- Holds the fixed axle of a hub-motor wheel and slides up and down on two posts.
- Datum: top of the robot's base plate z = 0, axle line y = 0, middle of the post line x = 0.
- Axle: 15 mm, with level flats 12 mm apart, its centre at z = 6. A clamp plate 42 mm wide and 38 long (along x) closes it from below, with four 6.6 mm holes at x = ±11, y = ±14.5.
- Posts: 16 mm, at y = ±33. Their bushings are 28 mm across and 70 long, from z = 8 up to a stop.
- Springs: 29 mm inside, 35 outside, pressing down at z = 26.
- The block drops 6 mm, then rests on the base plate, which has a notch 45 mm wide round the axle.
- Wheel's inner face: x = 23.
- Loads: 525 N upward at x = 46; 15 N·m about the axle.
- 4,000 a year.

Two bushing seats must be parallel and square to an axle groove, so I mill the block from sawn 6063 bar, 38 × 100 mm and 25.4 high.

The groove is 15.06 mm wide and 11.4 deep. The axle's flats are 12 mm apart, so the clamp plate meets the axle 0.6 mm before it meets the block, and really clamps. Four M6 threads run right through.

Each bushing sits 18 mm deep on a floor 2 mm thick. That floor carries the robot, half of 525 N, and at worst the axle's torque too, as a couple on posts 66 mm apart: 262 + 15,000 / 66 = less than 490 N. Over a 28 mm circle that is 490 / (π × 28 × 2) = 2.8 MPa in shear, which is little for 6063. A 17 mm hole lets the post through.

The wings' undersides lie at z = 6, so they meet the base plate after exactly 6 mm of drop, while the 42 mm middle goes down into the notch. The top at z = 26 is the spring seat.

The part in build123d (millimetres):

```python
"""Axle block."""

import math
from build123d import *

AXLE_D, AXLE_FLATS = 15, 12
BLOCK_L = 38
BLOCK_W = 100
BLOCK_H = 26
BLOCK_GAP = 0.6
BLOCK_HOLES = (11, 14.5)
CLAMP_W = 42
WHEEL_TRAVEL = 6
POST_D = 16
POST_Y = 33
BUSHING_D = 28
BUSHING_SEAT, POST_WAY_D = 18, POST_D + 1  # the floor of its seat in the block carries the bushing against the stop above it
Z = Vector(0, 0, 1)
CUT = Mode.SUBTRACT
SIDE = Plane.YZ


def rod(at, way, diameter, length, draft=0.0):
    """A cylinder from a point along a way; with draft it widens as it goes."""
    plane = Plane(origin=at, z_dir=way)
    if draft:
        return Solid.make_cone(diameter / 2, diameter / 2 + length * math.tan(math.radians(draft)), length, plane)
    return Solid.make_cylinder(diameter / 2, length, plane)


def bore(at, way, diameter, depth, kind="plain"):
    """A plain, tapped, reamed or sunk hole; a sunk one takes an ISO 10642 head."""
    hole = rod(at, way, diameter, depth)
    if kind == "sunk":
        head = sunk_diameter(diameter)
        hole += Solid.make_cone(head / 2, diameter / 2, (head - diameter) / 2, Plane(origin=at, z_dir=way))
    return hole


def sunk_diameter(clearance):
    return round(2.24 * math.floor(clearance) + 0.1, 1)


def grid(x, y, z, dx, dy):
    return [(x + a * dx, y + b * dy, z) for a in (1, -1) for b in (1, -1)]


def axle_block_line():
    """The block's section; its groove locates the axle and is shallower than the flats, so that it clamps."""
    groove, foot, wing = AXLE_D / 2 + 0.03, CLAMP_W / 2, BLOCK_W / 2
    return symmetric([(groove, AXLE_FLATS), (groove, BLOCK_GAP), (foot, BLOCK_GAP), (foot, WHEEL_TRAVEL), (wing, WHEEL_TRAVEL), (wing, BLOCK_H)])


def axle_block_holes():
    return [(Vector(p), -Z, 6, BLOCK_H, "tapped") for p in grid(0, 0, BLOCK_H, *BLOCK_HOLES)]


def symmetric(half):
    return half + [(-y, z) for y, z in half[::-1]]


with BuildPart() as block:
    with BuildSketch(SIDE):
        Polygon(*axle_block_line(), align=None)
    extrude(amount=BLOCK_L / 2, both=True)
    with Locations((0, POST_Y, BLOCK_H), (0, -POST_Y, BLOCK_H)):
        CounterBoreHole(POST_WAY_D / 2, BUSHING_D / 2, BUSHING_SEAT)
    add([bore(*hole) for hole in axle_block_holes()], mode=CUT)

result = block.part
```
